Needed: 30,000 rings a year that carry a hand key's torque to a drill chuck's split nut. Sizes are in mm, with z rearward from the chuck's nose face.

- Key pinion: 11 straight bevel teeth on a radial axis at z = 17, tapering to the crossing of the axes. At 20.9 from the chuck's axis the tip radius is 8.7 and the root radius 6.2. The teeth span 15.25 to 21.2 from that axis.
- 6 N m on the key must give at least 15 N m at the nut.
- Nut, in two halves to be held together: 35.94 outside, with its shoulder at z = 26.8 and its back at 33.45. Over the 1.8 behind the shoulder the outside tapers, down to 35.04 at the shoulder itself. In front is a 30.6 collar, with a 0.5 fillet where it meets the shoulder. Two opposite notches, 4 and 3 wide with 1.25 corner radii, start 15.9 from the axis and run 1.5 behind the shoulder.
- The ring goes on over a 30.5 nose that ends at z = 22.3, and runs on a 36.4 rim at z = 33.5 to 37.5.
- A sleeve of 41.00 bore sits on it from z = 27.7 to 35, then narrows to 40.8.

Thirty crown teeth give 30/11 = 2.73, so 6 N m becomes 16.4 N m before losses. Teeth and lugs all face along the axis, which lets a press form them in powder; at this volume that saves cutting every gap. The sintered steel is then hardened, and only seats and journal are ground.

The ring is unbroken, so it hoops the nut: its 35.90 mm seat is 0.04 mm tight. Lugs 3.88 and 2.88 mm wide and 1.1 mm high back up the press fit and admit the halves only as a pair.

At the rim the gaps are 2.5 mm deep with 28° sides and 0.6 mm root radii. They clear the pinion's tips by 0.3 mm and taper with its teeth.

The 30.8 mm bore passes the nose. The 36.48 mm journal has 0.08 mm of play. Outside, the 41.035 mm skirt grips the sleeve, and a 40.6 mm spigot leads it on. A relief beside the skirt's shoulder frees the grinding wheel; a press can't form this groove, so it is turned before hardening.

The part in build123d (millimetres):

```python
"""Gear ring."""

from math import radians, tan
from build123d import *

EDGE = 0.3  # broken edges
LEAD_IN = 0.5
NOSE_LENGTH = 22.3
FLANGE_D, FLANGE_FRONT, FLANGE_BACK = 36.4, 33.5, 37.5  # the thrust flange; the gear ring runs on its rim
KEY_Z = 17
SLEEVE_FRONT = 27.7
SLEEVE_SEAT_D, SLEEVE_SEAT_END = 41, 35  # ends short of the knurl
SLEEVE_PRESS = 0.035  # leaves the cup elastic
NUT_D = 35.94
NUT_PRESS = 0.04
NUT_BACK = FLANGE_FRONT - 0.05
SHOULDER = 26.8  # the gear ring stops here
NOTCH_WIDTHS = {90: 4, 270: 3}  # by angle; unequal, so that the halves go into the ring only as a pair
NOTCH_FLOOR = 15.9
NOTCH_ROUND = 1.25
RING_D, RING_BORE = 41.8, 30.8
RING_TEETH = 30
RIM = RING_D / 2
RING_TIP, RING_ROOT = 6.5, 9  # behind the key's axis
RING_GAP, FLANK, RING_FILLET = 1, 28, 0.6  # width of a gap's floor, slope of its sides, radius between them
RING_LAND = (NOSE_LENGTH - KEY_Z) * RIM / RING_TIP  # inside this radius the tips are level with the back of the nose
RING_SEAT_D, SKIRT_D = NUT_D - NUT_PRESS, SLEEVE_SEAT_D + SLEEVE_PRESS
JOURNAL_D, SPIGOT_D = FLANGE_D + 0.08, 40.6  # the skirt's end clears the nut on its way on, and leads the sleeve
SKIRT_RELIEF = [(SKIRT_D / 2 - 0.2, SLEEVE_FRONT), (SKIRT_D / 2 - 0.2, SLEEVE_FRONT + 0.5), (SKIRT_D / 2, SLEEVE_FRONT + 1.2)]
RING_RUN_OUT = [(RING_SEAT_D / 2, SHOULDER + 1.6), (RING_SEAT_D / 2 - 0.35, SHOULDER)]
RING_RELIEF = [(RING_BORE / 2 + LEAD_IN, SHOULDER), (RING_BORE / 2 + 0.2, SHOULDER - EDGE), (RING_BORE / 2, SHOULDER - EDGE)]
LUG_LENGTH, LUG_HEIGHT, LUG_PLAY, LUG_DRAFT = 4, 1.1, 0.06, 5  # two lugs key the ring into the nut's notches


def corners(sketch, *points):
    return [sketch.vertices().sort_by_distance((r, z))[0] for r, z in points]


def ring_gaps():
    """The gear ring's tooth gaps, each tapering toward the crossing of the axes."""
    depth = RING_ROOT - RING_TIP + RING_FILLET
    with BuildPart() as gap:
        for x in (RING_BORE / 2 - 1, RIM + 1):
            with BuildSketch(Plane.YZ.shift_origin((0, 0, KEY_Z)).offset(x)) as section:
                with Locations((0, RING_ROOT)):
                    Trapezoid(RING_GAP + 2 * depth * tan(radians(FLANK)), depth, 90 - FLANK, align=(Align.CENTER, Align.MAX))
                fillet(section.vertices().group_by(Axis.Y)[-1], RING_FILLET)
                scale(by=x / RIM, about=(0, 0, 0))
        loft(ruled=True)
    return PolarLocations(0, RING_TEETH, start_angle=180 / RING_TEETH) * gap.part


def ring_lugs():
    with BuildPart() as lugs:
        for angle, width in NOTCH_WIDTHS.items():
            for rise in (0, LUG_HEIGHT):
                play = LUG_PLAY + rise * tan(radians(LUG_DRAFT))
                with BuildSketch(Plane.XY.offset(SHOULDER + rise)), PolarLocations(NOTCH_FLOOR + play, 1, start_angle=angle):
                    RectangleRounded(LUG_LENGTH, width - 2 * play, NOTCH_ROUND - play, align=(Align.MIN, Align.CENTER))
            loft(ruled=True)
    return lugs.solids()


bore, seat, journal, skirt, spigot = RING_BORE / 2, RING_SEAT_D / 2, JOURNAL_D / 2, SKIRT_D / 2, SPIGOT_D / 2
gaps, lugs = ring_gaps(), ring_lugs()
with BuildPart() as ring:
    with BuildSketch(Plane.XZ) as section:
        Polygon((bore, NOSE_LENGTH), (RING_LAND, NOSE_LENGTH), (RIM, KEY_Z + RING_TIP), (RIM, SLEEVE_FRONT), *SKIRT_RELIEF,
                (skirt, SLEEVE_SEAT_END - 1), (spigot, SLEEVE_SEAT_END), (spigot, FLANGE_BACK), (journal, FLANGE_BACK),
                (journal, NUT_BACK), (seat, NUT_BACK - LEAD_IN), *RING_RUN_OUT, *RING_RELIEF, align=None)
        chamfer(corners(section, (journal, FLANGE_BACK), (spigot, FLANGE_BACK)), EDGE)
    revolve(axis=Axis.Z)
    add(gaps, mode=Mode.SUBTRACT)
    add(lugs)

result = ring.part
```
